Please design the floor of a racing drone's body. Datum: centre of the electronics, x across, y towards the tail.

M3 screws pass up through it at:
- (±15.25, ±15.25), electronics
- (±20, ±31) and (±10.3, ±36.7), arm roots
- (±16.2, -68.5) and (±9.7, 90), posts 5 mm across
- (±10, 55) and (±10, 75), video transmitter

The electronics screws are 25 mm long under a 5.7 mm head and must reach 23 mm above your top face. Two upright camera plates, 2.5 mm thick, stand in it at x = ±10.75, y = -76, each with a tab 7 mm long and 2.85 mm deep. The tabs must not show below, where a 2.5 mm guard lies flat against the nose.

Four arm roots, 5 mm thick, lie on top, leaving the body near (±23, ±36). Their screws also hold a 2 mm clamp plate down on them, which follows your outline and your air opening there. Each brings 2.8 Nm of bending. The lower circuit board needs cooling air from beneath, and a radio receiver lies on the plate. Outdoor use, dry, with hard landings. 3,000 a year.

The arms, posts, electronics and transmitter all bolt to this plate, so it is one flat piece about 180 mm long, routed from phenolic laminate with all its holes in one set-up. The laminate insulates and lets the receiver's signal through.

It is 3 mm thick, so the 2.85 mm tabs end 0.15 mm inside it. Their slots go right through, and the guard under the nose covers them. A 25 mm screw that must reach 23 mm above the top face has 2 mm left under its head, so 6.5 mm spot faces sink the four electronics screws by 1 mm. The other screws pass plain 3.2 mm holes.

The plate is 51 mm wide where the arms leave, to support their roots out to the edge, and narrows between and behind them. A 20 x 16 mm window in the middle feeds air to the board. Beside it the waist keeps 17 mm of laminate, too little to bear the arms alone. Screwed together with the clamp plate, whose middle lies 7.5 mm above this one's, it takes the 5.6 Nm of two arms as a pull of 750 N, or 15 MPa, which phenolic laminate bears easily. The tab slots have 0.2 mm of play, and small round reliefs clear the tabs' corners. There are further openings in the nose.

The part in FreeCAD (millimetres):

```python
"""Base plate."""

import math

import FreeCAD as App
import Part
from FreeCAD import Vector

BASE_T = 3
SIDE_T = 2.5
CORNER_R = 1.5
M3_CLEAR = 3.2
SPOT_D, SPOT_DEPTH = 6.5, 1  # sinks the stack screws' heads, so that two threads stand through their lock nuts


def pair(x, y):
    return [(x, y), (-x, y)]


def four(x, y):
    return pair(x, y) + pair(x, -y)


STACK = 30.5  # the 30.5 x 30.5 flight stack pattern
VTX_Y, VTX_PITCH = 65, 20  # the 20 x 20 transmitter pattern
NOSE_POSTS, MID_POSTS, TAIL_POSTS = pair(16.2, -68.5), four(10.3, 36.7), pair(9.7, 90)
ARM_BOLTS = four(20, 31)
STACK_BOLTS = four(STACK / 2, STACK / 2)
VTX_BOLTS = [(x, VTX_Y + y) for x, y in four(VTX_PITCH / 2, VTX_PITCH / 2)]
NOSE = [(6.5, -84.5, 4), (10.5, -89, 2.5), (16.5, -82, 25), (20, -75, 15), (21, -67, 5), (16.5, -62)]
WAIST = [(25.5, 27), (20.5, 15), (18.5, 7)]
MIDDLE = [(x, -y) for x, y in WAIST] + WAIST[::-1]
TAIL = [(17, 79), (14, 94.5)]
BASE_EDGE = [*NOSE, (16.5, -42), (25, -34.5), *MIDDLE, (25, 34.5), (15.5, 43), (15.5, 74), *TAIL]
NOSE_VENT = (0, -77)
CAMERA_W = 19
SIDE_X = (CAMERA_W + SIDE_T) / 2
BASE_TAB = (-76, 7)
TAB_PLAY = 0.2
SLOT_RELIEF_D = 1.3


def joined(arcs):
    """A face bounded by the arcs and the straight lines between them."""
    edges = []
    for i, arc in enumerate(arcs):
        edges.append(Part.LineSegment(arcs[i - 1].EndPoint, arc.StartPoint).toShape())
        edges.append(arc.toShape())
    return Part.Face(Part.Wire(edges))


def rounded(corners, radius=CORNER_R):
    points = [Vector(corner[0], corner[1], 0) for corner in corners]
    arcs = []
    for i, (x, y, *own) in enumerate(corners):
        r = own[0] if own else radius
        corner = points[i]
        back = (points[i - 1] - corner).normalize()
        ahead = (points[(i + 1) % len(points)] - corner).normalize()
        middle = (back + ahead).normalize()
        half_angle = back.getAngle(ahead) / 2
        reach = r / math.tan(half_angle)
        depth = r / math.sin(half_angle) - r
        arcs.append(Part.Arc(corner + back * reach, corner + middle * depth, corner + ahead * reach))
    return joined(arcs)


def outline(half):
    """A shape that is symmetric about the y axis."""
    return rounded([*half, *[(-x, *rest) for x, *rest in reversed(half)]])


def drill(body, points, diameter, depth=BASE_T):
    return body.cut([Part.makeCylinder(diameter / 2, depth, Vector(x, y, 0)) for x, y in points])


def slot(x, y, length, width):
    """A round-ended slot along y."""
    r, reach = width / 2, (length - width) / 2
    top = Part.Arc(Vector(x + r, y + reach, 0), Vector(x, y + reach + r, 0), Vector(x - r, y + reach, 0))
    bottom = Part.Arc(Vector(x - r, y - reach, 0), Vector(x, y - reach - r, 0), Vector(x + r, y - reach, 0))
    return joined([top, bottom]).extrude(Vector(0, 0, BASE_T))


def cut_tab_slots(body, tab):
    width, length, inset = SIDE_T + TAB_PLAY, tab[1] + TAB_PLAY, 0.7 * SLOT_RELIEF_D
    centres = pair(SIDE_X, tab[0])
    reliefs = [(x + dx, y + dy) for x, y in centres for dx, dy in four((width - inset) / 2, (length - inset) / 2)]
    body = body.cut(
        [Part.makeBox(width, length, BASE_T, Vector(x - width / 2, y - length / 2, 0)) for x, y in centres]
    )
    return drill(body, reliefs, SLOT_RELIEF_D)  # clears the tab's corners


plate = outline(BASE_EDGE).extrude(Vector(0, 0, BASE_T))
plate = drill(plate, NOSE_POSTS + MID_POSTS + TAIL_POSTS + ARM_BOLTS + STACK_BOLTS + VTX_BOLTS, M3_CLEAR)
plate = cut_tab_slots(plate, BASE_TAB)
plate = drill(plate, [NOSE_VENT], 6)
plate = drill(plate, pair(10, -58.5), 4.2)
plate = plate.cut([slot(x, y, 11, 8) for x, y in pair(7, -48)])
vent = outline([(20 / 2, -16 / 2, 4), (20 / 2, 16 / 2, 4)]).extrude(Vector(0, 0, BASE_T))  # air to the speed controller
plate = plate.cut(vent)

result = drill(plate, STACK_BOLTS, SPOT_D, SPOT_DEPTH).removeSplitter()
Part.show(result)
```
